- Clamps a gearmotor to a 5 mm box wall, from the wet side. A brass barrel with an M20 x 1 thread comes through the wall and ends 4.1 mm beyond its outer face, with a 0.7 mm bevel at the end.
- The track pulley starts 6.8 mm from the same face, and nothing may touch it.
- Clamping force: about 2.3 kN, so that friction holds 5.5 N m at a jam in either direction. The wall shouldn't be dented.
- A 36 mm hexagon on the inside of the wall is held while this part is tightened, and the fitters carry that spanner.
- Pool water, chlorinated or salted.
- 50,000 a year.

With only 4.1 mm of barrel to grip, a nut thicker than that gains no thread. It is 4 mm thick, which keeps it 2.8 mm clear of the pulley. About 3 mm of full thread engages, or three turns of the 1 mm pitch. At 2.3 kN the thread shears at roughly 20 MPa.

It is turned from 36 mm hexagon bar, so one size of spanner does both sides. The width also spreads the clamp: about 790 mm² of face gives 2.9 MPa on the wall, so no separate washer is needed.

The bar is brass CW602N, which matches the barrel closely enough to avoid a strong galvanic pair in the water. Free-cutting C360, like most plain brasses, can lose zinc over time. Chlorinated or salted water speeds that up, and only three turns of thread carry the clamp, so C360 is the wrong brass here. CW602N resists the loss of zinc and still turns well. The barrel's CW617N is just as prone as C360, so its designer is asked to change it to CW602N too; until then the barrel's thread stays the weak side of the joint. The outer corners are bevelled at 15 degrees, both ends of the thread have a 0.3 mm lead-in, and the nut is darkened.

CAD program (CadQuery, mm):

```python
"""Hub nut, of brass CW602N, which resists the loss of zinc in pool water."""

import math
import cadquery as cq

HEX_AF = 36
HEX_T = 4
HUB_THREAD = 20
NUT_BEVEL = 15


def tan(angle):
    return math.tan(math.radians(angle))


flat = HEX_AF / 2
bevel = (
    cq.Workplane("XZ")
    .polyline([(flat - 0.2, HEX_T), (flat + 4, HEX_T), (flat + 4, HEX_T - 4.2 * tan(NUT_BEVEL))])
    .close()
    .revolve(360, (0, 0, 0), (0, 1, 0))
)
nut = (
    cq.Workplane("XY")
    .polygon(6, HEX_AF / math.cos(math.radians(30)))
    .circle(HUB_THREAD / 2)
    .extrude(HEX_T)
    .edges("%CIRCLE")
    .chamfer(0.3)
    .cut(bevel)
)

result = nut
```
